Below the lit mouth of a small robot's face hangs a chin beard, for looks only; one is made a year. It is glued to the front edge of a 1.6 mm thick circuit board. From the board's top face, three mouth lamps sit 4.3 mm up, at the centre and 7 mm to either side, with flanges 5.8 mm across that must not be covered. The head turns about an axis 39 mm behind that edge, and to fit the helmet the beard should stay within 52 mm of the axis. It carries nothing but its own weight, indoors.

With no load to carry, the beard only has to look right and stay stuck. I use brown felt, 5 mm thick, light enough to hang from a narrow line of glue.

The top is a shallow wave just under the lamps. Seen from the front, it ends about 0.4 mm above the board's top face left of the middle and 1.6 mm above it right of the middle. The lamps' round flanges reach down to 4.3 − 5.8 / 2 = 1.4 mm above that face, but the crest rises between two of them, about 4 mm from the middle. Where it falls away under the right-hand lamp, only 0.2 mm is left below the flange, so I hold the felt clear of the lamps while the glue sets. It therefore covers the full 1.6 mm of the board's edge across the middle, and that is its glued strip. Below the board it widens to 31 mm and then closes in a rounded chin, 17.8 mm tall in all, so it reads as a beard and not as a bib.

At its widest the front corner turns at √(15.5² + 44²) ≈ 47 mm from the axis, inside the 52 mm allowed. One smooth outline, symmetrical but for the wave along its top, is laser-cut from flat felt and needs no further work.

The model, in build123d:

```python
"""Beard, seen from the front: y is up, with the board's top face at y = 55.7, and the glued back lies on z = 0."""

from build123d import *

BEARD_T = 5
BEARD = [(0, 56.5), (8, 56.5), (13, 53), (15.5, 48), (13, 43), (7, 40.5), (0, 39.5)]
half_outline = BEARD
thickness = BEARD_T
holes = ()

with BuildPart() as piece:
    with BuildSketch():
        with BuildLine():
            Spline(*half_outline, *[(-x, y) for x, y in half_outline[-2:0:-1]], periodic=True)
        make_face()
        for diameter, spot in holes:
            with Locations(spot):
                Circle(diameter / 2, mode=Mode.SUBTRACT)
    extrude(amount=thickness)

result = piece.part
```
